On the right leg of a walking exoskeleton this part joins the ankle link to the plate under the shoe; up to 1,226 N acts upward on that plate, 125 mm ahead of the ankle axis, which is the datum, and 61 mm from the ankle's middle plane toward the wearer. The link offers a flat front face 10 ahead of the axis and 16 wide, with M6 screws 30 and 70 below the axis, the lower one 1.75 toward the wearer and running in a slot of the link, so that the foot can be set 0 to 5 degrees outward. The foot plate's top lies 91 below, with three M6 screws from underneath at 19, 39 and 59 ahead; the leg's fork ends 16 below the axis, the shoe's tray comes within 8.8 of the ankle's middle plane at 68 ahead, and 60 are needed a year.

The load bends the corner between an upright face and a level one, so I make a solid gusset, milled from 7075-T6 flat bar. The threads are cut in a jig.

It is 16 thick, the width of the link, and stays 0.8 off the tray. It starts 22 below the axis, 6 under the fork. The front edge slopes from 32 ahead at the top to 68 ahead, 22 above the sole, following the bending moment.

The toe load tips the bracket about its top edge and pulls on the lower screw: 1,226 N x 115 mm / 47 mm = 3.0 kN. The M6 threads there are 15.5 deep. The load also rolls the foot, with 1,226 N x 61 mm = 75 N m. On the lower screw, 40 below the upper, that is 1.9 kN sideways: the slot's end takes it at 0 degrees, but at other settings only friction does, and a slip turns the foot back toward 0. An M6 screw of class 8.8 clamps with about 10 kN, of which the toe load leaves 7 kN; at a friction of 0.15 that holds only about 1 kN, so as drawn the setting slips under the full load. A steel packing piece must go into the link's slot, between the lower screw and the end toward the wearer, 0.7 thick for each degree set.

The sole's threads are 11.5 deep; tipping about the front edge, the rearmost screw takes about 1.0 kN. The roll tips the plate about the bracket's inner edge, 8 from the screws: 1,226 N x 53 mm / 8 mm = 8.1 kN, or 2.7 kN for each of the three. The rearmost thus takes about 3.7 kN, under half the 9 kN that a sunk M6 screw of class 8.8 bears.

A hole of 18 through the middle saves weight where no thread reaches. The slot for the foot's angle is in the link, so this part needs only plain threads.

The part in CadQuery (millimetres):

```python
"""Right foot bracket."""

import math
import cadquery as cq

EVERSION_RANGE = (0, 5)
PITCH = {3: 0.5, 4: 0.7, 5: 0.8, 6: 1, 8: 1.25, 10: 1.5}
ANKLE_X, ANKLE_Z = 177, 100
EVERSION_DROP, EVERSION_ARM, BRACKET_T, LAP = 30, 40, 16, 10
EVERSION_SWING = round(EVERSION_ARM * math.radians(EVERSION_RANGE[1] / 2), 2)
EVERSION_SCREWS, BRACKET_THREAD = [(EVERSION_DROP, 0), (EVERSION_DROP + EVERSION_ARM, -EVERSION_SWING)], 15.5  # the lower one runs in a slot, which ends the eversion
FOOT_X = 112
BRACKET_X = ANKLE_X - FOOT_X
TREAD_T = 3
SOLE_T = 6
SOLE_TOP, BRACKET_TOE, SOLE_THREAD = TREAD_T + SOLE_T, -68, 11.5
SOLE_SCREWS = [(BRACKET_X, y) for y in (-19, -39, -59)]


def tapped(size, mouth, end, points, plane):
    """A blind thread; its core hole is three pitches deeper."""
    depth = end - mouth
    core_depth = depth + math.copysign(3 * PITCH[size], depth)
    thread = cq.Workplane(plane).workplane(offset=mouth).pushPoints(points).circle(size / 2).extrude(depth)
    core = cq.Workplane(plane).workplane(offset=mouth).pushPoints(points).circle((size - PITCH[size]) / 2).extrude(core_depth)
    return thread.union(core)


def make_left_foot_bracket():
    """A gusset from the ankle link's front down to the foot plate. The origin lies on the ankle's axis, in its middle plane; X points down, Z away from the wearer, and -Y ahead. The right one, mirrored below, has +Y ahead."""
    low = ANKLE_Z - SOLE_TOP
    corners = [(low, -LAP), (EVERSION_DROP - 8, -LAP), (EVERSION_DROP - 8, -LAP - 22), (low - 22, BRACKET_TOE), (low, BRACKET_TOE)]
    bracket = cq.Workplane("XY").polyline(corners).close().extrude(BRACKET_T / 2, both=True)
    for (x, y), radius in zip(corners[1:4], (1, 6, 8)):
        bracket = bracket.edges(cq.selectors.NearestToPointSelector((x, y, 0))).fillet(radius)
    return (
        bracket
        .cut(cq.Workplane("XY").center(EVERSION_DROP + EVERSION_ARM / 2, -LAP - 20).circle(18 / 2).extrude(BRACKET_T, both=True))
        .cut(tapped(6, LAP, LAP + BRACKET_THREAD, EVERSION_SCREWS, "XZ"))
        .cut(tapped(6, low, low - SOLE_THREAD, [(y, 0) for _, y in SOLE_SCREWS], "YZ"))
    )


result = make_left_foot_bracket().mirror("XZ")
```
